When a drone's arm is folded for transport, something on the fixed half of its hinge must catch it and hold it until a person lets it go by thumb; 4,000 are needed a year. Measured from the folded arm's axis, the fixed half offers a fork about 26.4 mm wide with two M3 bolts across it at 60 and 72 mm, and the arm arrives with a half-round flank facing the fork, 26.5 mm in radius and narrowing by 0.04 mm per mm along the arm, whose flat edges lie on the axis and step in to a neck behind of at most 23.5 mm radius. The drive, 1.2 kg at 393 mm from the hinge, pulls on the catch, which sits 36 mm from the hinge, with about 130 N in a 1 g sideways jolt.

The catch needs both spring and strength, so it is one moulding in PA6-GF30 with two leaf jaws, 16 mm wide and 3 mm thick.

The jaws reach round the half-round flank and hook behind its flat edges. The upper hook is square and reaches in 2.7 mm, which just clears the neck. The flank narrows across the clip, so the hook catches 2.1 to 2.7 mm of it. At 130 N it bears on about 38 mm², or 3.4 MPa. A square hook doesn't cam open under a jolt; it lets go only when a thumb lifts the tab beyond it. The lower jaw has just a 0.8 mm barb.

Opening the hook by 2.7 mm over a 38 mm free length strains the jaw by 1.5 × 3 × 2.7 / 38² = 0.8%, which this nylon stands. A ramp leads the arm in, but whether it opens the jaw unaided is to be tested.

The tail fills the fork and takes both bolts, so the clip can't turn. Pockets keep most of its walls at 2 to 3 mm; the two webs round the bolts stay thicker, at 5.6 mm.

The model, in FreeCAD:

```python
"""Parking clip. Lies flat: the seat and two leaf jaws round the origin, the tail along +x. The folded hinge's half cone snaps in behind the
lower jaw's barb and the upper jaw's square hook, which lets go only when a thumb lifts its tab."""

import math

import FreeCAD as App
import Part
from FreeCAD import Vector

O, Y, Z = Vector(0, 0, 0), Vector(0, 1, 0), Vector(0, 0, 1)
LOCK_TAPER = 0.04
LOCK_D = 54
SLEEVE_S = 15
FORK_HALF = 13
CLIP_S, CLIP_W, CLIP_JAW, CLIP_BOLTS, CLIP_HOLE, CLIP_WEB = 36, 16, 3, (60, 72), 3.2, 5.6
CLIP_BACK, CLIP_HOOK, CLIP_BARB, CLIP_TAB = (40, 52), 2.7, 0.8, 13  # the bar at the jaws' roots; how far the jaws catch; the thumb tab


def outline(points, z, inset, rounded=(), radius=0):
    """A counterclockwise polygon at height z, drawn in by inset; the rounded points are square inner corners."""
    corners = []
    for i, point in enumerate(points):
        p = Vector(point[0], point[1], z)
        before, after = points[i - 1], points[(i + 1) % len(points)]
        u = (p - Vector(before[0], before[1], z)).normalize()
        v = (Vector(after[0], after[1], z) - p).normalize()
        m, n = Z.cross(u), Z.cross(v)
        p = p + (m + n) * (inset / (1 + m.dot(n)))
        if point in rounded:
            size = radius + inset
            corners.append((p - u * size, p + (v - u) * (size * (1 - math.sqrt(0.5))), p + v * size))
        else:
            corners.append((p,))
    edges = []
    for i, corner in enumerate(corners):
        if len(corner) == 3:
            edges.append(Part.Arc(*corner).toShape())
        edges.append(Part.LineSegment(corner[-1], corners[(i + 1) % len(corners)][0]).toShape())
    return Part.Wire(edges)


def tapered(points, z, height, angle, rounded=(), radius=0):
    """A polygon at height z, drawn up with draft on its sides."""
    inset = height * math.tan(math.radians(angle))
    return Part.makeLoft([outline(points, z, 0, rounded, radius), outline(points, z + height, inset, rounded, radius)], True, True)


def lock_cone(s):
    """The radius of the arm's half-round flank, s along the arm from the hinge."""
    return LOCK_D / 2 + LOCK_TAPER * (SLEEVE_S - s)


CLIP_R = lock_cone(CLIP_S - CLIP_W / 2) - 0.03
CLIP_END = CLIP_BOLTS[1] + CLIP_WEB / 2

r, out, half, (root, back), end = CLIP_R, CLIP_R + CLIP_JAW, FORK_HALF + 0.2, CLIP_BACK, CLIP_END
hook = [(-0.3, r), (-0.3, r - CLIP_HOOK), (-2.3, r - CLIP_HOOK), (-8, r + 0.6), (-CLIP_TAB, r + 2.4), (-CLIP_TAB, out + 2), (-4, out - 0.6), (1, out)]
barb = [(0, -out), (-5, -out), (-5, -r - 1.2), (-1, CLIP_BARB - r), (-0.3, -r)]
plan = [(root, half), (root, r), *hook, (root + 4, out), (back, half + 4), (back, half), (end, half), (end, -half), (back, -half), (back, -half - 4), (root + 4, -out),
        *barb, (root, -r), (root, -half), (10, -half), (10, half)]
plan.reverse()
upper = tapered(plan, 0, CLIP_W / 2, 0.6, [p for p in plan if p[0] == root], 2)

# the round seat, with the same draft
seat = Part.makeCone(r, r + CLIP_W / 2 * math.tan(math.radians(0.6)), CLIP_W / 2).rotated(O, Z, 180)
seat = seat.common(Part.makeBox(2 * r, 2 * half + 2, CLIP_W / 2, Vector(0, -half - 1, 0)))
upper = upper.cut(seat)

pockets = [[(x0, 1), (x1, 1), (x1, half - 2.5), (x0, half - 2.5)]
           for x0, x1 in ((r + 2, root + 0.5), (root + 2.5, CLIP_BOLTS[0] - CLIP_WEB / 2), (CLIP_BOLTS[0] + CLIP_WEB / 2, CLIP_BOLTS[1] - CLIP_WEB / 2))]
pockets.append([(root + 2.5, half), (back - 2.5, half), (back - 2.5, half + 3.5), (root + 4, r - 1.5), (root + 2.5, r - 1.5)])
cores = [tapered(points, -CLIP_W / 2, CLIP_W / 2 - 1.1, 1) for points in pockets]
cores += [core.mirror(O, Y) for core in cores]
cores += [core.mirror(O, Z) for core in cores]

part = upper.fuse(upper.mirror(O, Z)).removeSplitter()
for core in cores:
    part = part.cut(core)
for reach in CLIP_BOLTS:
    part = part.cut(Part.makeCylinder(CLIP_HOLE / 2, 40, Vector(reach, -20, 0), Y))

result = part.removeSplitter()
Part.show(result)
```
